In a robot's roll joint, the thin steel cup of a strain wave gear is fixed to the tool flange from inside.

From the roll axis:
- The cup's boss is Ø17.5 and 2.4 mm thick. The wall beyond it flexes, and must not be touched.
- Six M2 x 8 screws with Ø3.8 heads lie on Ø12.5, starting at 0°. They should enter the flange by about 4 mm.
- Three close-fitting Ø2 pins, on the same circle at 30°, 150° and 270°, carry the torque of up to 10 N m. They end 0.1 mm below the boss's inner face, and must not work their way out.
- The space is filled with grease.

The part goes under the screw heads. Quantity: 800 a year.

This piece has two jobs: to spread six small screw heads over the boss, and to shut in three pins. A plain disc does both. It is solid over the pins, so they can rise by only 0.1 mm.

The diameter is 17.5 mm, the same as the boss, so nothing reaches out toward the flexing wall. The screw heads reach out to 16.3 mm, and so lie fully on it.

At 1.5 mm thick it leaves 8 - 2.4 - 1.5 = 4.1 mm of screw in the flange, about two diameters. The holes are 2.2 mm, kept small to leave more footing under the Ø3.8 heads.

I laser-cut it from hardened spring steel strip, so that it stays flat under the heads, then tumble it to take off burrs and blacken it.

The model, in build123d:

```python
"""Cup ring."""

from math import asin, atan2, cos, degrees, hypot, radians, sin, sqrt
from typing import NamedTuple
from build123d import *

UP = (0, 0, 1)


class Holes(NamedTuple):
    """Like holes: their mouths, and the way out of the metal. kind: drill, ream, sink (flat floor), tap or tap through."""
    mouths: list
    out: tuple
    d: float
    depth: float
    kind: str = "drill"


class Gear(NamedTuple):
    """A strain wave unit. Its flange seats on z = 0, the output looks up and the input down."""
    flange_d: float
    flange_t: float
    flange_pcd: float
    flange_screws: int
    body_d: float
    body_depth: float
    out_d: float
    out_z: float
    out_pcd: float
    out_screws: int
    out_thread: float
    in_d: float
    in_depth: float
    in_pcd: float
    shaft_d: float
    bore: float
    out_proud: float
    recess_d: float
    belt_depth: float


class Stop(NamedTuple):
    """A hardened pin, where it stands from its joint's axis, and the degrees from a software limit until it meets metal."""
    d: float
    length: float
    proud: float
    radius: float
    angle: float
    overrun: float

    def sweep(self, length):
        return degrees(length / self.radius)

    @property
    def seated(self):
        return self.length - self.proud

    @property
    def spot(self):
        return polar(self.radius, self.angle)


def polar(radius, angle):
    return radius * cos(radians(angle)), radius * sin(radians(angle))


def bolt_circle(pcd, count, start=0):
    return [polar(pcd / 2, start + 360 * k / count) for k in range(count)]


def paired(*spots):
    return [(side * u, v) for u, v in spots for side in (1, -1)]


def at_z(z, spots):
    return [(u, v, z) for u, v in spots]


TRAVEL = {"J1": (-150, 150), "J2": (-60, 120), "J3": (-110, 120), "J5": (-90, 90), "J6": (-200, 200)}
STOPS = {"J1": Stop(12, 28, 18, 56, 180, 7), "J2": Stop(8, 32, 16, 41, 300, 5.5), "J3": Stop(8, 28, 14, 40, 305, 3.8), "J5": Stop(6, 16, 5, 27, 0, 3)}
STOP_PLAY = 0.5
BUFFER_T = {"J1": 12, "J2": 12, "J3": 8}
BUFFER_LENGTH = {"J2": 22, "J3": 15}
BUFFER_GAP = 0.5
BUFFER_NOSE = 8.5
BUFFER_HEAD = 11
BUFFER_GRIP = 0.2
PITCH = {2: 0.4, 2.5: 0.45, 3: 0.5, 4: 0.7, 5: 0.8, 6: 1, 8: 1.25}
CLEAR = {2: 2.4, 2.5: 2.9, 3: 3.4, 4: 4.5, 5: 5.5, 6: 6.6, 8: 9}
RING_T = 1.5  # hard steel rings spread the load of the gears' screw heads
HOLLOW_20 = Gear(95, 8, 84, 12, 74, 25.5, 62, 19, 46, 8, 4, 34, 31.5, 27.5, 26, 21, 1, 31, 32)
GEAR_20 = HOLLOW_20._replace(body_depth=22, in_d=10, in_depth=35.5, in_pcd=0, shaft_d=10, bore=0, belt_depth=31.5)
GEAR_17 = Gear(84, 7, 74, 12, 64, 26, 54, 20, 40, 12, 3, 8, 39.5, 0, 8, 0, 1, 29, 35.5)
GEAR_11 = Gear(56, 5, 49, 6, 41, 4, 26, 14.5, 19, 6, 3, 5, 17.5, 0, 5, 0, 3, 10, 13.4)
RELIEF_ANGLE, RELIEF_LENGTH = 35, 12  # surplus grease leaves J1 by a relief valve, away from belt and board, and drops into a cup
DRIP_AT = polar(HOLLOW_20.body_d / 2 + RELIEF_LENGTH, RELIEF_ANGLE)
MOTOR_PILOT = 30
MOTOR_PCD = 46
SMALL_PILOT = 20
SMALL_PCD = 28
MOTOR_PLATE, MOTOR_SLOTS = (66, 42, 4), paired((27, 10), (27, -10))
SMALL_PLATE, SMALL_SLOTS = (46, 27, 2), paired((18.5, 0))
MOTOR_SCREWS, SMALL_SCREWS = bolt_circle(MOTOR_PCD, 2, 45), bolt_circle(SMALL_PCD, 2, 135)
BASE_R = 75.5
BASE_WELL_R = 67.5
PANEL_HALF, PANEL_LOW, PANEL_TOP, PANEL_T, SHEET_T = 58, 24, 142, 3, 2
PANEL_SCREWS = paired((53.5, 36), (53.5, 83), (53.5, 130))
BOTTOM_SCREWS = paired(polar(73.5, -50), (68, 60), (45, 137))
BRACKET_SCREWS = paired((53, 15), (47, 102))
BRACKET_OUTLINE = [(37, 12, 3), (57, 12, 3), (57, 88, 3), (*BRACKET_SCREWS[2], 5), (37, 88, 3)]  # a strip on each side of the J1 motor
BRACKET_SLOTS, BRACKET_TIES = (38.5, 47, 55.5), (44, 64, 84)  # three rows of three tie slots
SOCKETS = {"CN1": (31, 52), "CN2": (-4, 52)}
SOCKET_D = 24
SOCKET_SCREWS = paired((12, 12), (12, -12))
AIR_INLET = (-40, 53)
AIR_EARS = [(11.5, 10), (11.5, -10)]
BATTERY_Z, BATTERY_LID, BATTERY_SCREWS = 104, (84, 60), paired((37, 0))
HOLDER = (58, 48, 17)
HOLDER_SCREWS = [(0, 7.5), (0, -7.5)]
STOP_RIB_R = 52
STOP_RIB_W = 8
BARREL_HALF = 41
SHOULDER_LID = (64, 60)
LID_SCREWS = paired((27, 22), (27, -22))
CHEEK_IN = 43
TIE_SCREWS = paired((28, 0))
BRIDGE, BRIDGE_SLOTS, TIE_SLOT = (66, 12), (7, 14, 21.5), (3, 6)  # the trunk is tied in the middle, a motor's branch on each side
GROOVE_DEPTH = {axis: STOPS[axis].proud + STOP_PLAY - (CHEEK_IN - BARREL_HALF) for axis in ("J2", "J3")}
CUP_SCREWS = bolt_circle(12.5, 6)
CUP_BOSS_D = 17.5


def flange_spots(gear):
    return bolt_circle(gear.flange_pcd, gear.flange_screws, 15)


def output_spots(gear):
    return bolt_circle(gear.out_pcd, gear.out_screws)


def shifted(spots, by):
    return [(u + by[0], v + by[1]) for u, v in spots]


def stop_ends(joint, spare):
    """The angles that a stop pin runs between, with degrees to spare. At J2 and J3 the groove moves, elsewhere the pin."""
    low, high = sorted(STOPS[joint].angle + (-angle if joint in GROOVE_DEPTH else angle) for angle in TRAVEL[joint])
    return low - spare, high + spare


def buffer_angles(joint):
    """Where the pin stands as it touches a buffer."""
    return stop_ends(joint, STOPS[joint].sweep(BUFFER_GAP))


def cut_holes(*sets):
    for holes in sets:
        with Locations(*[Plane(mouth, z_dir=holes.out) for mouth in holes.mouths]):
            sunk = (Align.CENTER, Align.CENTER, Align.MAX)
            Cylinder(holes.d / 2, holes.depth, align=sunk, mode=Mode.SUBTRACT)
            if holes.kind == "tap":  # the tap drill goes on under the thread
                Cylinder((holes.d - PITCH[holes.d]) / 2, holes.depth + 2 * PITCH[holes.d], align=sunk, mode=Mode.SUBTRACT)


def spans(circles):
    """The tangents from each circle (u, v, radius) to the next, anticlockwise; a negative radius is a hollow."""
    lines = []
    for (u0, v0, r0), (u1, v1, r1) in zip(circles, circles[1:] + circles[:1]):
        length = sqrt(max(round(hypot(u1 - u0, v1 - v0) ** 2 - (r0 - r1) ** 2, 6), 0))
        out = atan2(v1 - v0, u1 - u0) - atan2(length, r0 - r1)
        lines.append((Vector(u0 + r0 * cos(out), v0 + r0 * sin(out)), Vector(u1 + r1 * cos(out), v1 + r1 * sin(out)), Vector(-sin(out), cos(out))))
    return lines


def wrapped(circles, inset=0):
    """The outline that a band takes round circles."""
    lines = spans([(u, v, r - inset) for u, v, r in circles])
    with BuildSketch() as outline:
        with BuildLine():
            for (start, end, way), (onward, _, _) in zip(lines, lines[1:] + lines[:1]):
                if (end - start).length > 0.01:
                    Line(start, end)
                if (onward - end).length > 0.01:
                    TangentArc(end, onward, tangent=way)
        make_face()
    return outline.sketch


def window(u0, u1, v0, v1, corner=0):
    with BuildSketch() as outline:
        with Locations(((u0 + u1) / 2, (v0 + v1) / 2)):
            Rectangle(u1 - u0, v1 - v0)
        if corner:
            fillet(outline.vertices(), corner)
    return outline.sketch


def disc(d, u=0, v=0):
    with BuildSketch() as outline:
        with Locations((u, v)):
            Circle(d / 2)
    return outline.sketch


def upright(outline, z0, z1, draft=0):
    """An x-y outline, drawn from z0 to z1."""
    with BuildPart() as prism:
        with BuildSketch(Plane.XY.offset(z0)):
            add(outline)
        extrude(amount=z1 - z0, taper=draft)
    return prism.part


def arc_slot(radius, low, high, width):
    with BuildSketch() as slot:
        with BuildLine():
            outer, inner = CenterArc((0, 0), radius + width / 2, low, high - low), CenterArc((0, 0), radius - width / 2, low, high - low)
            TangentArc(outer @ 1, inner @ 1, tangent=outer % 1)
            TangentArc(outer @ 0, inner @ 0, tangent=-(outer % 0))
        make_face()
    return slot.sketch


def keyhole(joint, width, head, start=0, side=1):
    """An arc that runs on from the pin, and ends in the round head that locks a buffer in."""
    stop = STOPS[joint]
    finish = start + side * stop.sweep(stop.d / 2 + BUFFER_LENGTH[joint] - BUFFER_HEAD / 2)
    with BuildSketch() as outline:
        add(arc_slot(stop.radius, *sorted((start, finish)), width))
        add(disc(head, *polar(stop.radius, finish)))
    return outline.sketch


def ring_size(pcd, thread):
    """Outside and bore of the steel ring under a circle of screws."""
    return pcd + 2.5 * thread, pcd - 2.5 * thread


def bottom_outline(inset=0):
    return wrapped([(0, 0, 78), (60, 130, 11), (-60, 130, 11)], inset)


def stop_sector(angle, inner, grow=0):
    """What the J1 pin leaves free when it comes to this angle from either side."""
    spread = angle - degrees(asin(STOPS["J1"].d / 2 / STOPS["J1"].radius))
    apex = (-grow / sin(radians(spread)), 0)
    with BuildSketch() as sector:
        Polygon(apex, *shifted([polar(100, side * spread) for side in (-1, 1)], apex), align=None)
        Circle(inner - grow, mode=Mode.SUBTRACT)
    return sector.sketch


def round_the_rib(play=0, grip=0):
    """The well above the stop lug"""
    half = (STOP_RIB_W - grip) / 2
    with BuildSketch() as plan:
        Circle(BASE_WELL_R - play)
        add(window(STOP_RIB_R - play, BASE_R, -half, half, 2), mode=Mode.SUBTRACT)
        fillet(plan.vertices().group_by(Axis.X)[-1], 4.5)
    return plan.sketch


def flat(outline, *cuts):
    """A blank; each cut is an outline, or a diameter with its places."""
    with BuildSketch() as blank:
        add(outline)
        for cut in cuts:
            if isinstance(cut, tuple):
                with Locations(*cut[1]):
                    Circle(cut[0] / 2, mode=Mode.SUBTRACT)
            else:
                add(cut, mode=Mode.SUBTRACT)
    return blank.sketch


def centred(width, height, corner, at=(0, 0)):
    return window(at[0] - width / 2, at[0] + width / 2, at[1] - height / 2, at[1] + height / 2, corner)


def slots(spots, width, length):
    with BuildSketch() as cuts:
        with Locations(*spots):
            SlotOverall(length, width, rotation=90)
    return cuts.sketch


SOCKET_HOLES = [spot for at in SOCKETS.values() for spot in shifted(SOCKET_SCREWS, at)]
PANEL_THREADS = {"air inlet": shifted(AIR_EARS, AIR_INLET), "battery lid": shifted(BATTERY_SCREWS, (0, BATTERY_Z))}
AIR_BLOCK = (10, 33, 2)
KEYED_BUFFERS = {"arm buffer": "J2", "elbow buffer": "J3"}
SCREW_RINGS = {"large output ring": (GEAR_20.out_pcd, GEAR_20.out_thread, output_spots(GEAR_20)), "elbow output ring": (GEAR_17.out_pcd, GEAR_17.out_thread, output_spots(GEAR_17)),
               "wrist gear ring": (GEAR_11.flange_pcd, 3, flange_spots(GEAR_11))}


def blanks(name):
    """The outline of a laser-cut piece, its thickness, and the threads that are tapped in it afterwards."""
    if name == "motor plate":
        return flat(centred(*MOTOR_PLATE[:2], 3), (MOTOR_PILOT + 0.4, [(0, 0)]), slots(MOTOR_SLOTS, CLEAR[4], 8)), MOTOR_PLATE[2], (4, MOTOR_SCREWS)
    if name == "wrist motor plate":
        return flat(centred(*SMALL_PLATE[:2], 4), (SMALL_PILOT + 0.4, [(0, 0)]), (CLEAR[2.5], SMALL_SCREWS), slots(SMALL_SLOTS, CLEAR[3], 6)), SMALL_PLATE[2], None
    if name == "connector panel":
        cuts = (CLEAR[3], PANEL_SCREWS + SOCKET_HOLES), (SOCKET_D + 0.4, list(SOCKETS.values())), centred(AIR_BLOCK[0] + 1, AIR_BLOCK[1] + 1, 2, AIR_INLET), centred(HOLDER[0] + 4, HOLDER[1] + 4, 2, (0, BATTERY_Z))
        return flat(window(-PANEL_HALF, PANEL_HALF, PANEL_LOW, PANEL_TOP, 4), *cuts), PANEL_T, (3, sum(PANEL_THREADS.values(), []))
    if name == "cup ring":
        return flat(disc(CUP_BOSS_D), (CLEAR[2] - 0.2, CUP_SCREWS)), RING_T, None
    if name in SCREW_RINGS:
        pcd, thread, spots = SCREW_RINGS[name]
        return flat(*(disc(d) for d in ring_size(pcd, thread)), (CLEAR[thread], spots)), RING_T, None
    if name == "bottom plate":
        return flat(bottom_outline(0.5), (CLEAR[3], BOTTOM_SCREWS)), SHEET_T, None
    if name == "battery lid":
        return flat(centred(*BATTERY_LID, 4), (CLEAR[3], BATTERY_SCREWS + HOLDER_SCREWS)), SHEET_T, None
    if name == "shoulder lid":
        return flat(centred(*SHOULDER_LID, 5), (CLEAR[3], LID_SCREWS)), SHEET_T, None
    if name == "waist buffer":  # it is shut in by the well's wall, the gear's flange and the waist flange
        return round_the_rib(STOP_PLAY, BUFFER_GRIP) & stop_sector(buffer_angles("J1")[0], HOLLOW_20.flange_d / 2), BUFFER_T["J1"], None
    if name in KEYED_BUFFERS:
        joint = KEYED_BUFFERS[name]
        pin = STOPS[joint]
        return flat(keyhole(joint, BUFFER_NOSE, BUFFER_HEAD + BUFFER_GRIP), window(0, 2 * pin.radius, -pin.d, pin.d / 2)), BUFFER_T[joint], None
    if name == "harness bracket":
        ties = slots([(x, y) for x in BRACKET_SLOTS for y in BRACKET_TIES], *TIE_SLOT)
        return flat(wrapped(BRACKET_OUTLINE), (CLEAR[3], [*BRACKET_SCREWS[::2], DRIP_AT]), ties), SHEET_T, None
    return flat(centred(*BRIDGE, 3), (CLEAR[3], TIE_SCREWS), slots(paired(*((x, 0) for x in BRIDGE_SLOTS)), *TIE_SLOT)), SHEET_T, None


name = "cup ring"

outline, thickness, threads = blanks(name)
with BuildPart() as piece:
    add(upright(outline, 0, thickness))
    if threads:
        cut_holes(Holes(at_z(thickness, threads[1]), UP, threads[0], thickness))

result = piece.part
```
